- Sends the backward light of two germicidal tubes out of a lamp bay.
- Datum: middle of the flat wall behind the tubes, at half the bay's height.
- Wall: anodised aluminium, 90 wide, with M3 threads on its centre line at heights -365, 0 and 365.
- Bay opening: 790 high. A sill at each end takes up to 4 of that in front of the wall.
- Tubes: upright, centred 27 either side of the middle and 18 in front of the wall; glass up to 28 across.
- Light: 254 nm, for hours every day. No mechanical load besides wiping.
- Must be earthed through its fixing.
- 400 a year.

Reflectance at 254 nm decides the material. Polished aluminium reflects UV-C well, while white paint absorbs most of it. I take 5052 sheet, laser-cut under film, polished and then anodised only 5 µm thick, so that the surface can be wiped without losing much light.

The largest glass comes within 4 mm of the wall. A flat 1 mm sheet leaves 3 mm of that, and the wall behind keeps it straight, so it needs no folds.

It is 88 wide, 1 mm inside the wall's edge on each side, and 768 high. Three 3.4 mm holes lie on the centre line, in the 26 mm gap between the tubes, where a screw head does not come under the glass. Toothed screw heads bite through the anodised layer and earth the sheet, provided that the wall's threads are bare: they must be cut after the wall is anodised.

The model, in CadQuery:

```python
"""Reflector, lying on its back: z = 0 on the wall, y along the bay's height."""

import cadquery as cq

BAY_Z0 = 430
BAY_Z1 = 1220
CORE_FACE = 45
REFLECTOR_T = 1
REFLECTOR_END = 11
CLEAR = {3: 3.4, 4: 4.5, 5: 5.5, 6: 6.6, 8: 9}
REFLECTOR_ZS = (BAY_Z0 + 30, (BAY_Z0 + BAY_Z1) / 2, BAY_Z1 - 30)

reflector = (
    cq.Workplane("XY")
    .rect(2 * CORE_FACE - 2, BAY_Z1 - BAY_Z0 - 2 * REFLECTOR_END)
    .extrude(REFLECTOR_T)
    .edges("|Z")
    .fillet(2)
    .workplane(origin=(0, 0, 0))
    .pushPoints([(0, z - REFLECTOR_ZS[1]) for z in REFLECTOR_ZS])
    .circle(CLEAR[3] / 2)
    .cutThruAll()
)

result = reflector
```
